Each omni wheel of a 1.2 kg indoor toy robot has two rows of six free rollers, and each row sits between two plates; this is the plate that faces the other row. Measured from the wheel's axis and the plane of the roller pins, the 2 × 22 mm steel pins lie square to the radius at 24.25 mm, every 60°, and carry rollers 11.5 mm thick and 16.6 mm long that run on a 30 mm radius; the outer plate brings six 2.48 mm studs, 2.1 mm long, at a radius of 23 mm midway between the rollers; the drive comes through a cross axle, 5.9 mm over arms 2.7 mm thick; and the other row's hub meets this one 6 mm behind the plane, with its rollers starting at 6.25 mm. A wheel passes up to 0.3 N m and carries up to 6 N, and 80,000 of these plates are needed a year.

The plate has to trap six pins and pass torque to the axle in little depth. It is injection moulded in ABS, which welds ultrasonically to the outer plate through six 2.2 mm holes for the studs. The studs overlap the holes by 0.28 mm on the diameter, and a stud weld needs 0.25 to 0.4 mm; 2.4 mm holes would leave only 0.08 mm, which moulding tolerance can use up. The holes are 2.6 mm deep, so 0.5 mm stays free under the studs to take the melt; 0.8 mm of floor remains.

Each pin lies half in this plate, in an open 2.06 mm groove, so the tool needs no side cores. The lugs hold 2.5 mm of each pin end: 6 N over two seats of 2.5 × 2 mm is 0.6 MPa. The gaps between lugs are 16.9 mm, which leaves each roller 0.3 mm of end play.

The rim is 57.6 mm across, so it stays 1.2 mm inside the treads. It is 3.4 mm deep, and the 2.8 mm wide spokes rise to 5.1 mm at the hub, so both clear the other row's rollers. The hub is 6 mm long and meets its neighbour. Four flats, 5.7 mm across, bite the axle's tips at the joint face and hold the wheel without a screw.

CAD program (build123d, mm):

```python
"""Hub back."""

import math
from build123d import *

ADD, CUT, KEEP, ASIDE = Mode.ADD, Mode.SUBTRACT, Mode.INTERSECT, Mode.PRIVATE
DRAFT = 0.6
SLOPE = math.tan(math.radians(DRAFT))
GRIP, CRUSH = 0.08, 0.2  # interference of plain seats, and of crush ribs
AXLE, AXLE_ARM = 5.9, 2.7
WHEEL_R, ROWS_R, ROLLERS = 30, (92.3, 104.3), 6
ROLLER_D, ROLLER_L, ROLLER_PIN, ROLLER_PIN_L = 11.5, 16.6, 2, 22  # pin
ROLLER_R = WHEEL_R - ROLLER_D / 2
RIM_R, RIM_H, HUB_D, HUB_H = 28.8, 3.4, 12, 5.7
RING_IN, RING_OUT, SPOKE_W, SPOKE_OFFSET = 12, 15.5, 2.8, 3.7
HUB_PEG, HUB_PEG_R, PIN_SEAT = 2.4, 23, ROLLER_PIN + 0.06  # studs that are welded ultrasonically, and the pins' seats


def polar(r, degrees, centre=(0, 0)):
    return centre[0] + r * math.cos(math.radians(degrees)), centre[1] + r * math.sin(math.radians(degrees))


def outline(*corners):
    """A polygon; a corner's third number is its radius."""
    with BuildSketch() as sketch:
        area = sum(a[0] * b[1] - a[1] * b[0] for a, b in zip(corners, corners[1:] + corners[:1]))
        Polygon(*[c[:2] for c in corners[:: 1 if area > 0 else -1]], align=None)
        for x, y, radius in (c for c in corners if len(c) > 2 and c[2]):
            fillet(sketch.vertices().sort_by_distance((x, y, 0))[0], radius)
    return sketch.sketch


def rect(x0, x1, y0, y1, radius=0):
    return outline((x0, y0, radius), (x1, y0, radius), (x1, y1, radius), (x0, y1, radius))


def pads(width, height, radius=0, spots=((0, 0),)):
    return Sketch([(Pos(*spot) * rect(-width / 2, width / 2, -height / 2, height / 2, radius)).face() for spot in spots])


def discs(d, spots=((0, 0),)):
    with BuildSketch() as sketch:
        with Locations(*spots):
            Circle(d / 2)
    return sketch.sketch


def bars(width, *runs):
    """Round-ended strips, each from one point to another."""
    with BuildSketch() as sketch:
        for a, b in runs:
            SlotCenterPoint(((a[0] + b[0]) / 2, (a[1] + b[1]) / 2), b, width)
    return sketch.sketch


def cross(more=0, across=AXLE):
    """The section of the kit's axles."""
    with BuildSketch() as sketch:
        Rectangle(2 * across, AXLE_ARM + more)
        Rectangle(AXLE_ARM + more, 2 * across)
        Circle((across + more) / 2, mode=KEEP)
    return sketch.sketch


def cross_grip():
    """A hole for an axle, with four flats that bite its tips."""
    return cross(0.04) & pads(AXLE - CRUSH, AXLE - CRUSH)


def prism(sketch, z0, z1, mode=ADD, draft=DRAFT, plane=Plane.XY):
    """Extrudes a sketch from z0, where it has its size, to z1; it narrows on the way by the draft."""
    start, way, solids = plane.offset(z0), plane.z_dir * (z1 - z0), []
    for face in sketch.faces():
        solid = Solid.extrude(start * face, way)
        if draft:
            walls = [f for f in solid.faces() if abs(f.normal_at().dot(plane.z_dir)) < 0.5]
            solid = solid.draft(walls, Plane(start.origin, z_dir=way), draft)
        solids.append(solid)
    return solids if mode == ASIDE else add(solids, mode=mode)


def block(sketch, z0, z1, mode=ADD, plane=Plane.XY):
    """The same without draft: shallow steps, faces that a slide forms, and bought parts."""
    return prism(sketch, z0, z1, mode, 0, plane)


def turned(profile, planes=(Plane.XY,), mode=ADD):
    """Revolves a profile of (diameter, z) about the z axis of each plane."""
    rim = [(d / 2, 0, z) for d, z in profile]
    solid = Solid.revolve(Face(Wire.make_polygon([(0, 0, rim[0][2]), *rim, (0, 0, rim[-1][2])])), 360, Axis.Z)
    solids = [plane * solid for plane in planes]
    return solids if mode == ASIDE else add(solids, mode=mode)


def at(spots, z=0, way=1):
    return [Plane((*spot, z), x_dir=(1, 0, 0), z_dir=(0, 0, way)) for spot in spots]


def posts(d, spots, z0, z1, mode=ADD):
    """Round bosses or cored holes, d across at z0 and drafted toward z1."""
    return turned([(d, z0), (d - 2 * SLOPE * abs(z1 - z0), z1)], at(spots), mode)


def lying(origin, way):
    """A plane whose z lies level along way and whose x points up."""
    return Plane(origin, x_dir=(0, 0, 1), z_dir=way)


def carried(place, plane):
    return Plane(place * plane.location)


def spokes():
    return bars(SPOKE_W, *[(polar(SPOKE_OFFSET, 60 * k + 120), polar(HUB_PEG_R, 60 * k + 33)) for k in range(ROLLERS)])


way = -1

turns = [Rot(0, 0, 360 * k / ROLLERS) for k in range(ROLLERS)]
gap = ROLLER_L / 2 + 0.15
pocket = outline((RING_OUT, -5.2, 2), (RING_OUT, 5.2, 2), (20, gap, 2), (33, gap), (33, -gap), (20, -gap, 2))
window = outline((6.4, 0.4, 0.7), (RING_IN, 4.5, 0.7), (RING_IN, -3.6, 0.7), (7, -2.2, 0.7))
with BuildPart() as plate:
    turned([(2 * RIM_R, 0), (2 * RIM_R - 0.3, way * 1.3), (2 * RIM_R - 1.4, way * 2.5), (2 * RIM_R - 3.6, way * RIM_H)])
    rib = prism(spokes(), way, way * 5.2, ASIDE)[0]
    add(rib & turned([(2 * HUB_PEG_R + 4, 0), (2 * HUB_PEG_R + 4, way * 3), (HUB_D, way * 5.1)], mode=ASIDE)[0])
    posts(HUB_D, [(0, 0)], 0, way * (HUB_H if way > 0 else (ROWS_R[1] - ROWS_R[0]) / 2))
    prism(Sketch([(turn * shape).face() for turn in turns for shape in (pocket, Rot(0, 0, 18) * window)]), 0, way * 6, CUT, -DRAFT)
    turned([(PIN_SEAT, -ROLLER_PIN_L / 2 - 0.1), (PIN_SEAT, ROLLER_PIN_L / 2 + 0.1)], [carried(turn, lying((ROLLER_R, 0, 0), (0, 1, 0))) for turn in turns], CUT)
    prism(cross_grip(), 0, way * 7, CUT, -DRAFT)
    pegs = [polar(HUB_PEG_R, 60 * k + 30) for k in range(ROLLERS)]
    if way > 0:
        turned([(HUB_PEG + GRIP, 0.5), (HUB_PEG + GRIP, -1.8), (HUB_PEG - 0.5, -2.1)], at(pegs))
    else:
        block(discs(HUB_PEG - 0.2, pegs), 0, -2.6, CUT)  # tight for the weld, with room for its melt under the studs

result = plate.part
```
